Where four 4 mm PVC-insulated leads come out of an iron conduit fitting, they must be kept off its machined edges while an installer pulls and bends them. Measured inward from the fitting's end face, which is 18.4 mm across, there is a 15 mm bore, 17.5 mm deep, with a groove 15.9 mm wide from 14 to 16.5 mm. A locknut with a bore of as little as 18.97 mm must still pass over the end. The part is pushed in by hand, must then stay in without tools or glue, sees -40 to +65 C, and is needed 50,000 times a year.

Nylon is smooth and tough, and it gives enough for a snap fit, so a single moulded sleeve covers the edges and holds itself.

Its lip stops on the end face. At 18.8 mm it covers the 18.4 mm face and still lets the tightest locknut pass. The lip is 1.6 mm thick with its edges rounded to 1 mm, since the leads bend over it.

The sleeve is 14.8 mm outside and 17 mm long, so it lines nearly the whole bore. The 13 mm passage leaves the wall about 0.9 mm thick and widens slightly inward, where its edge is also rounded.

A barb runs round at 15.6 mm, broken only by four slots. It squeezes by 0.6 mm through the bore, on a ramp 1.6 mm long. Its square back then catches the groove's edge with 0.2 mm of end play. Two slides in the mould form the sleeve and barb.

The slots are 1 mm wide and 10 mm long from the sleeve's inner end, so that the barb sits on four fingers that bend inward. A closed ring couldn't be pushed in by hand: at 4% strain and a modulus of about 800 MPa, some 3.2 mm2 of wall would carry 32 MPa, which presses on the bore with about 650 N in all and takes about 350 N to push in, where a hand gives about 100 N. The fingers go in with some 20 N and strain by about 3% at their roots, where the slots end round so that they don't start a crack. A 4 mm lead can't reach the iron through so narrow a slot. Ribs on the mould's core form the slots.

The model, in OpenSCAD:

```openscad
// Throat liner. The lip stands on z = 0; the sleeve, with a barb on four fingers, points to -z and covers the seat's edges.

$fn = 96;

EDGE_R = 0.4;
SEAT_D = 15;
LINER_D = 18.8;  // the lip is kept under the smallest bore of a locknut or hub
LINER_LIP = 1.6;
LINER_BORE = 13;
LINER_L = 17;
LINER_PLAY = 0.2;
BARB_D = 15.6;
BARB_LAND = 0.5;
GROOVE_W = 2.5;
GROOVE_AT = 14;
LIP_R = 1;
SLOT_W = 1;
SLOT_L = 10;  // from the inner end; frees the fingers, so that a hand can push the barb in

bore = LINER_BORE / 2;
sleeve = (SEAT_D - LINER_PLAY) / 2;
catch = -GROOVE_AT - LINER_PLAY;
ramp = LINER_PLAY - GROOVE_AT - GROOVE_W;

function unit(v) = v / norm(v);

// Arc of radius r that rounds corner p on the way from a to b
function rounded(a, p, b, r, steps = $fn / 4) =
    let (
        u = unit(a - p),
        v = unit(b - p),
        half = acos(u * v) / 2,
        centre = p + unit(u + v) * r / sin(half),
        start = p + u * r / tan(half) - centre,
        from = atan2(start[1], start[0]),
        sweep = sign(cross(-u, v)) * (180 - 2 * half)
    )
    [for (i = [0 : steps])
        let (t = from + sweep * i / steps)
        centre + r * [cos(t), sin(t)]];

module section() {
    bore_top = [bore, LINER_LIP];
    bore_end = [bore + 0.15, -LINER_L];
    sleeve_end = [sleeve, -LINER_L];
    lip_bottom = [LINER_D / 2, 0];
    lip_top = [LINER_D / 2, LINER_LIP];

    polygon(concat(
        rounded(lip_top, bore_top, bore_end, LIP_R),
        rounded(bore_top, bore_end, sleeve_end, EDGE_R),  // where the leads enter
        [
            sleeve_end,
            [sleeve, ramp],
            [BARB_D / 2, catch - BARB_LAND],
            [BARB_D / 2, catch],
            [sleeve, catch],
            [sleeve, 0],
            lip_bottom
        ],
        rounded(lip_bottom, lip_top, bore_top, LIP_R)
    ));
}

// Two cuts right across the sleeve make four slots, with round ends
module slots() {
    for (turn = [0, 90])
        rotate([90, 0, turn])
            linear_extrude(height = LINER_D, center = true)
                hull()
                    for (y = [-LINER_L - SLOT_W, SLOT_L - LINER_L - SLOT_W / 2])
                        translate([0, y]) circle(d = SLOT_W);
}

module liner() {
    difference() {
        rotate_extrude() section();
        slots();
    }
}

liner();
```
